A robot's arm is a hollow upright cylinder that carries small things in its upper end and tips forward to offer them. We need the cylinder.

Heights are from the pivot. A clamp collar with a 76 mm round bore, 8 mm high, holds it there, and a 3.5 mm cross screw in the collar sets its height and turn. An end plate 5 mm thick, with counterweights, closes the bottom; it must swing over a fixed bar whose top is at -159 mm. A separate floor goes in 70 mm below the mouth, with its face at +73 mm. Both will be made to fit your bore.

The load is 0.1 kg. Someone may knock the lower end with 30 N. The arm should be light, and its outside is dark blue. Two are needed for the single robot.

A plain cylinder in two copies calls for bought tube: ABS, 76 mm outside, sawn to length, drilled in a jig and painted outside.

The length is 292 mm. The lower end is at -149 mm, so the 5 mm end plate clears the bar by 5 mm when upright and the counterweights keep a long lever. The mouth is at +143 mm, 70 mm above the floor's face. The tube's own centre then lies 3 mm below the pivot, so it hardly loads the drive.

The wall is 1 mm, which makes the tube about 70 g. The knock gives 30 x 149 = 4,470 N mm at the collar; with a section modulus of about 4,400 mm³ that is 1 MPa. A wall this thin dents under a local pinch, so it relies on the collar's round bore.

One 3.6 mm hole, 149 mm from the lower end, takes the cross screw. It goes through one side only.

The model, in build123d:

```python
"""Arm tube. z = 0 is its lower end, 149 mm below the pivot, and z points up to the mouth.

ARM_Z and TUBE_Z are the heights of the pivot and of the lower end above the ground.
"""

from build123d import *

ARM_Z = 295
TUBE_D = 76
TUBE_WALL = 1
TUBE_L = 292
TUBE_Z = 146
CROSS_HOLE = 3.6
UP = (Align.CENTER, Align.CENTER, Align.MIN)
X = Vector(1, 0, 0)
Z = Vector(0, 0, 1)
CUT = Mode.SUBTRACT


def at(origin, z=Z, x=None):
    """A place whose own z (and x) point the given ways."""
    z = Vector(z)
    return Plane(origin, x_dir=x or (X if abs(z.X) < 1e-6 else Z.cross(z)), z_dir=z).location


def holes(points, way, d, depth, mode=CUT):
    """Blind holes (or pegs) that start at the points and run the given way."""
    with Locations(*[at(p, way) for p in points]):
        Cylinder(d / 2, depth, align=UP, mode=mode)


with BuildPart() as tube:
    Cylinder(TUBE_D / 2, TUBE_L, align=UP)
    Cylinder(TUBE_D / 2 - TUBE_WALL, TUBE_L, align=UP, mode=CUT)
    holes([(0, 0, ARM_Z - TUBE_Z)], X, CROSS_HOLE, TUBE_D)

result = tube.part
```
